Design the piece that stops an air port being blown out of a plastic end cap. Air pushes the port outward with 25 N. Service staff undo the piece and pull it out together with the port, so one screw should do.

Put the origin on the port's axis at the cap's outer face; u runs across the face toward the back of the bar, v sideways. The port is 14 mm across with a groove 11.8 mm at its root, open from 1.6 mm below the face to 0.1 mm above it. The screw hole is at u 17.3, v -5, for a 2.2 mm pan head 1.8 mm high.

The cap can be recessed 2 mm under the piece up to u 13; beyond that its face is flat, but for a notch 4.8 mm wide at u 17.3, v 5, open to the side, where a cap screw's head lies 0.7 mm below the face. A mounting bracket's pad begins at u 21.1, and its arm passes 4 mm above the face, over the screw. The cap is 23 mm wide. 10,000 a year, wiped clean.

The groove lies below the face and the screw seat on it, so the piece is a flat plate with a 1.5 mm jog. Stamping from 1.5 mm stainless 304 makes that cheaply and leaves nothing to rust. With the screw head it stands 3.3 mm high, under the bracket's arm.

The toe has an arc of 6 mm radius, 0.1 mm clear of the groove's root, and reaches 1 mm over the groove's lower wall, which the air pushes against it. The jog slopes at 30° with 1.5 mm bend radii, one thickness.

The port's push acts about 12 mm from the screw, which stands 5 mm to the side, so the plate bends most at the screw, square to the line between them: 25 N x 11.9 mm on a section 9.6 mm wide beside the hole gives about 83 MPa, 0.4 of the steel's yield.

The plate is 17 mm wide and ends at u 20.8, short of the bracket's pad. The hole is 2.6 mm, and the outer corners are rounded to 2.5 mm.

The model, in CadQuery:

```python
"""Keeper. Lies on the cap's outer face at z = 0, with x = u + 8.2 and y = v, so the port's axis is at x = 8.2. The jogged toe stands in the port's groove."""

from math import radians, tan
import cadquery as cq

PLAY = 0.1
HALF = 11.5
SCREW_YS = (25.5, 43.2)
SCREW_Z = 5
MOUNT_Y = 38
PORT_Y = 8.2
KEEPER_T, KEEPER_R, KEEPER_JOG, KEEPER_ANGLE, KEEPER_KINK, KEEPER_GROOVE, KEEPER_CORNER, KEEPER_HOLE = 1.5, 1.5, 1.5, 30, 21, 11.8, 2.5, 2.6
KEEPER = [(13, -3), (20.5, -8.5), (29, -8.5), (29, 4), (24.5, 8.5), (20.5, 8.5), (13, 3)]


def keeper_outline(height):
    blank = (
        cq.Workplane("XY").polyline(KEEPER).close().extrude(height, both=True)
        .edges("|Z").filter(lambda e: e.Center().x > KEEPER_KINK - 1).fillet(KEEPER_CORNER)
    )
    groove = cq.Workplane("XY").center(PORT_Y, 0).circle(KEEPER_GROOVE / 2 + PLAY).extrude(height, both=True)
    hole = cq.Workplane("XY").center(SCREW_YS[0], -SCREW_Z).circle(KEEPER_HOLE / 2).extrude(height, both=True)
    return blank.cut(groove).cut(hole)


foot = KEEPER_KINK - KEEPER_JOG / tan(radians(KEEPER_ANGLE))
lean = KEEPER_T / 2 * tan(radians(KEEPER_ANGLE / 2))

# corners of the jogged strip, as (x, z)
top_foot = (foot - lean, KEEPER_T - KEEPER_JOG)
top_kink = (KEEPER_KINK - lean, KEEPER_T)
under_foot = (foot + lean, -KEEPER_JOG)
under_kink = (KEEPER_KINK + lean, 0)


def bend(corner):
    return cq.selectors.NearestToPointSelector((corner[0], 0, corner[1]))


keeper = (
    cq.Workplane("XZ")
    .polyline([
        (PORT_Y, -KEEPER_JOG), under_foot, under_kink, (MOUNT_Y, 0),
        (MOUNT_Y, KEEPER_T), top_kink, top_foot, (PORT_Y, KEEPER_T - KEEPER_JOG),
    ])
    .close()
    .extrude(HALF, both=True)
)
keeper = keeper.edges(bend(top_foot) + bend(under_kink)).fillet(KEEPER_R)
keeper = keeper.edges(bend(under_foot) + bend(top_kink)).fillet(KEEPER_R + KEEPER_T)

result = keeper.intersect(keeper_outline(KEEPER_JOG + KEEPER_T))
```
